- Small spool that steers pilot oil, up to 250 bar, to either end of a larger valve.
- Datum: middle of its honed 12 mm bore; everything is symmetrical about it.
- Grooves in the bore, each 5.5 mm wide: supply at 0, outputs at ±9, drain at ±17.75.
- Centring washers with 7.5 mm holes rest on steps at ±24.5, pressed by springs of 20 N, rising to 35 N.
- A push pin from a solenoid meets each end at ±30 and moves the spool 3 mm; the pull is only about 35 N at the start.
- At rest: supply blocked, both outputs drained. Shifted: one output supplied, the other drained.
- Runs in filtered mineral oil; 2,000 needed yearly.

With 35 N to start it against a 20 N spring, this spool can't afford seals that rub. It is turned from 16MnCr5, case hardened and ground to 11.99 mm, 0.005 mm a side in its bore.

The two inner lands run from 5 to 10.75 mm. At rest they overlap the walls beside the supply groove by 1.25 mm, and leave each output open to drain by 1 mm. After 3 mm, the supply opens by 1.75 mm into one output, whose way to drain is shut with 2 mm of overlap. The other output stays drained.

The outer lands end at ±24.5, level with the steps, so both washers touch the spool when it is centred. Stubs of 7 mm pass through the washers to the push pins. Narrow grooves round the lands even out the pressure, which would otherwise press the spool to one side.

The part in CadQuery (millimetres):

```python
"""Pilot spool."""

from math import radians, tan
import cadquery as cq

PILOT_PLAY = 0.01
PILOT_BORE = 12
PILOT_STEP_X = 24.5
PILOT_SPOOL = dict(d=PILOT_BORE - PILOT_PLAY, neck=7, stub=7, lands=[(5, 10.75), (20.5, PILOT_STEP_X)], end=30,
                   grooves=[6.75, 8.25, 9.75, 22.5], groove=(0.5, 0.3), root=0.5, centre=1.2)


def rod(d, start, end):
    """A cylinder along z."""
    return cq.Workplane("XY", origin=(0, 0, start)).circle(d / 2).extrude(end - start)


def spool(d, neck, stub, lands, end, grooves, groove, root, centre):
    """Two switching and two outer lands with balancing grooves, and a stub at each end."""
    half = rod(neck, 0, lands[-1][0])
    for start, stop in lands:
        half = half.union(rod(d, start, stop))
    half = half.union(rod(stub, lands[-1][1], end).faces(">Z").edges().chamfer(0.5))
    half = (
        half.edges("%CIRCLE")
        .filter(lambda e: abs(e.radius() - neck / 2) < 0.01 and 0.01 < e.Center().z < lands[1][0] + 0.01)
        .fillet(root)
    )
    half = half.cut(
        cq.Workplane(obj=cq.Solid.makeCone(0, centre * tan(radians(30)), centre, pnt=cq.Vector(0, 0, end - centre)))
    )
    for z in grooves:
        ring = (
            cq.Workplane("XY", origin=(0, 0, z - groove[0] / 2))
            .circle(d)
            .circle(d / 2 - groove[1])
            .extrude(groove[0])
        )
        half = half.cut(ring)
    return half.union(half.mirror("XY"), clean=False)


result = spool(**PILOT_SPOOL)
```
